The body of an insect-sized flapping robot is an open channel, 1.8 mm deep outside, and it twists too easily where the actuator is clamped. A piece is needed across the channel's end to stop that. Measured outward from the back of the channel's web, the side walls run from 0.16 mm to beyond 2 mm, and a live solder spot on the actuator's tail passes the end with its nearest point at 1.21 mm; the piece conducts no current and must stay clear of it. Mass matters more than anything except stiffness, and 20 are needed a year.

An open channel loaded in twist can skew at its end, where its walls shift sideways past each other. A thin plate glued across web and both walls prevents this, working in shear in its own plane, so 0.08 mm carbon-epoxy is enough. It is a flat laser-cut piece.

It covers the full 1.8 mm depth, to reach both walls' outer faces. Outward it stops at 1.0 mm, which leaves 0.21 mm to the solder spot; that matters because carbon conducts. A window of 0.45 x 0.6 mm takes out material from the middle and leaves a closed frame, at least 0.22 mm wide, for the shear to run round. Its corners have a 0.12 mm radius.

The part in FreeCAD (millimetres):

```python
"""End panel. Closes the channel at the seat, against twisting."""

import FreeCAD as App
import Part
from FreeCAD import Vector

CARBON = 0.08  # thickness of the carbon-epoxy sheet
SPINE_DEPTH = 1.8
WINDOW_R = 0.12
END_PANEL_S, END_WINDOW, END_WINDOW_S = 1.0, (0.45, 0.6), 0.55


def span(x0, x1, height):
    """A rectangle from x0 to x1, centred on the x axis."""
    return Part.makePlane(x1 - x0, height, Vector(x0, -height / 2, 0))


panel = span(0, END_PANEL_S, SPINE_DEPTH).extrude(Vector(0, 0, CARBON))

length, height = END_WINDOW
window = span(END_WINDOW_S - length / 2, END_WINDOW_S + length / 2, height)
window = window.extrude(Vector(0, 0, CARBON))
corners = [e for e in window.Edges
           if abs(e.Vertexes[0].Z - e.Vertexes[-1].Z) > CARBON / 2]
window = window.makeFillet(WINDOW_R, corners)

result = panel.cut(window)
Part.show(result)
```
